- Joins a brass wheel to the next stage of a servo gearbox; both turn together on a fixed pin.
- Datum: the flange of the bush at the pin's foot, height 0; millimetres.
- Pin: hardened steel, 1.5 diameter. Another gear on the same pin starts at 3.85.
- Brass wheel: 1.2 thick, bore 3.2, to sit between 0.1 and 1.4.
- Drives a steel wheel: 50 teeth, module 0.3, 20°, profile shift −0.4, face from 1.85 to 3.35, centres 9. Reduction 5:1.
- 0.023 N·m at stall, reversing; up to 3,380 rpm in grease.
- Backlash share: 0.03.
- 30,000 needed each year.

The wheel's 0.023 N·m puts 0.023 / 0.0015 = 15 N on a tooth of module 0.3. That is too much for brass over a long life, so the pinion is cut from 42CrMo4 bar that comes quenched and tempered. No heat treatment follows to distort it.

It has ten teeth, shifted out by 0.4 module to avoid most of the undercut. They are hobbed over the whole length of 3.75 mm, which leaves 0.1 mm of end room on the pin.

The lower 1.3 mm is turned down to 3.26 mm. What remains of the teeth there grips the wheel's 3.2 mm bore like a knurl, and the step above it stops the wheel.

The full teeth are 2.45 mm long and overlap the driven wheel by almost 0.5 mm at each side. The bore is reamed to 1.52 mm, for 0.02 mm of play on the pin.

CAD program (CadQuery, mm):

```python
"""First pinion."""

import math
import cadquery as cq

STAGE_2 = (0.3, 10, 50, 0.03)
PRESSURE_ANGLE, SHIFT, TIP_TRIM = 20, 0.4, 0.1  # in modules: pinions are shifted out, wheels in; pinions' tips are shortened for a sound land
RUNNING_BORE = 1.52
EDGE = 0.15  # lead-in chamfers
BRASS_GRIP = 0.06
PINION_1 = (2.45, 1.3, 3.2, BRASS_GRIP)


def polar(radius, degrees):
    return (radius * math.cos(math.radians(degrees)), radius * math.sin(math.radians(degrees)))


def half_section(points):
    """The section of a round piece, from (radius, z) corners."""
    return cq.Workplane("XZ").polyline(points).close()


def tip_diameter(stage, count):
    """Of the stage's pinion or wheel, by its count of teeth."""
    return stage[0] * (count + 2 + 2 * shift_of(stage, count) - 2 * TIP_TRIM * (count == stage[1]))


def shift_of(stage, count):
    return SHIFT if count == stage[1] else -SHIFT


def gear_outline(stage, count):
    """Involute teeth, the first on +x."""
    module, shift, alpha = stage[0], shift_of(stage, count), math.radians(PRESSURE_ANGLE)
    pitch = module * count / 2
    base, tip, root = pitch * math.cos(alpha), tip_diameter(stage, count) / 2, pitch - module * (1.25 - shift)
    thickness = module * (math.pi / 2 + 2 * shift * math.tan(alpha)) - stage[3]

    def half_tooth(radius):
        roll = math.acos(min(1, base / radius))
        return math.degrees(thickness / (2 * pitch) + math.tan(alpha) - alpha - math.tan(roll) + roll)

    foot, step = max(base, root), 360 / count
    radii = (foot, foot + 0.4 * (tip - foot), tip)
    outline = cq.Workplane("XY").moveTo(*polar(root, -half_tooth(foot)))
    for middle in (k * step for k in range(count)):
        rising, falling = ([polar(r, middle + side * half_tooth(r)) for r in radii] for side in (-1, 1))
        if foot > root:
            outline = outline.lineTo(*rising[0])
        outline = (
            outline.threePointArc(rising[1], rising[2])
            .threePointArc(polar(tip, middle), falling[2])
            .threePointArc(falling[1], falling[0])
        )
        if foot > root:
            outline = outline.lineTo(*polar(root, middle + half_tooth(foot)))
        outline = outline.threePointArc(
            polar(root, middle + step / 2), polar(root, middle + step - half_tooth(foot))
        )
    return outline.close()


def pinion_contour(stage, sizes):
    """The turned blank of a compound gear's pinion, as (radius, z) from its underside."""
    teeth_l, stub_l, bore, grip = sizes
    tip, stub = tip_diameter(stage, stage[1]) / 2, (bore + grip) / 2
    length = teeth_l + stub_l
    return [(stub - EDGE, 0), (stub, EDGE), (stub, stub_l), (tip, stub_l), (tip, length - EDGE), (tip - EDGE, length)]


stage = STAGE_2
contour = pinion_contour(stage, PINION_1)
bore = RUNNING_BORE

length = contour[-1][1]
tip = max(r for r, z in contour)
blank = [(r + 0.01 * (r == tip), z) for r, z in contour]
turned = half_section([(bore / 2, 0), *blank, (bore / 2, length)]).revolve(360, (0, 0, 0), (0, 1, 0))

result = gear_outline(stage, stage[1]).extrude(length).intersect(turned)
```
